Six cables, 6 mm thick, come in from both sides at the foot of a beam and have to be gathered onto its back. We need the piece that supports them on the way.

Datum: the midpoint between two M4 threads in the beam's back, 26 mm either side of the centre line. The beam is 94 mm wide and runs upward. On each side, three bonded cable-tie mounts, 11 x 9 mm, must sit at (out, up) 73, 40; 66, 25; and 55, 15 mm. Their cables lean inward from vertical by 64, 57 and 50°. Mounts and cables lie on the rear face.

The cables on one side weigh about 0.1 kg. At 10 g, with five times for vibration, that is 50 N per side. Keep it light. On each side wall of the beam stands the foot of a cable comb, 5 mm thick, from 15 mm below the datum to 3 mm above it. It ends 5 mm in front of the rear face, and its bar runs outward 16 mm in front of that face. Nothing else is near, up to 100 mm either side. 20 a year.

All six mounts can lie in one plane, so a flat plate is enough: 5052-H32 aluminium, cut by laser, with no bends. It is 3 mm thick, for which the second sum below gives the reason.

The outer mounts sit 26 mm beyond the beam's edge. The plate therefore spreads to 83.5 mm either side and follows the slanting row of mounts. On average the ties overhang the beam by 18 mm, so 50 N bends each side with 0.9 N m. Where the plate leaves the beam it is about 64 mm high, which gives 900 / (64 x 3² / 6), or 9 MPa. Half the thickness would do there, with 38 MPa, but that holds only while the load presses the plate onto the beam.

Vibration also pulls the plate off the beam, and then only the two screws hold it. On average the ties sit 39 mm further out than the screws, so each side bends the plate there with 50 x 39, or 1950 N mm. Beside its hole the band under the window has 14.5 mm left, which in a plate of 1.5 mm would give 1950 / (14.5 x 1.5² / 6), or 359 MPa. Even if the 10 mm strip above the window took its full share, 212 MPa would remain, and the alloy yields at about 190. Such a plate would stay bent. At 3 mm the band sees 90 MPa, or about 100 with the twist from ties that sit above the screws. That costs about 25 g, and the plate weighs about 50 g.

A window, 70 x 36 mm, takes out metal in the middle, where the plate lies on the beam and carries little while it is pressed on. A band 19 mm high stays below it for the two screws, in 4.5 mm holes. Under each mount is a slot of 10 x 3.2 mm, turned to suit its cable. The outer corners are rounded by 4 to 6 mm.

The part in build123d (millimetres):

```python
"""Fan plate. Gathers the branches on the beam's back; drawn from the line of its screws."""

from build123d import *

CLEAR = {2: 2.4, 3: 3.4, 4: 4.5, 5: 5.5, 6: 6.6}
FAN_T, FAN_SCREWS = 3, (26, 116)
FAN_TIES = [(73, 156, -64), (66, 141, -57), (55, 131, -50)]


def outline(*corners, mode=Mode.ADD):
    """A polygon in the open sketch; a corner (a, b, r) is rounded."""
    turn = sum(p[0] * q[1] - q[0] * p[1] for p, q in zip(corners, corners[1:] + corners[:1]))
    face = Face(Wire.make_polygon([c[:2] for c in (corners if turn > 0 else corners[::-1])]))
    for c in corners:
        if len(c) == 3:
            face = face.fillet_2d(c[2], [face.vertices().sort_by_distance((*c[:2], 0))[0]])
    add(face, mode=mode)


def mirrored(half):
    return [*half, *((-c[0], *c[1:]) for c in half[::-1])]


with BuildPart() as plate:
    with BuildSketch():
        outline(*mirrored([(46, -7, 4), (66, 12, 6), (85, 42, 5), (74, 52, 5), (46, 58, 6)]))
        with Locations((0, 30)):
            RectangleRounded(70, 36, 8, mode=Mode.SUBTRACT)
        with Locations(*[(s * FAN_SCREWS[0], 0) for s in (-1, 1)]):
            Circle(CLEAR[4] / 2, mode=Mode.SUBTRACT)
        with Locations(*[Location((s * x, z - FAN_SCREWS[1]), -s * heading) for s in (-1, 1) for x, z, heading in FAN_TIES]):  # a slot under each tie
            SlotOverall(10, 3.2, mode=Mode.SUBTRACT)
    extrude(amount=FAN_T)

result = plate.part
```
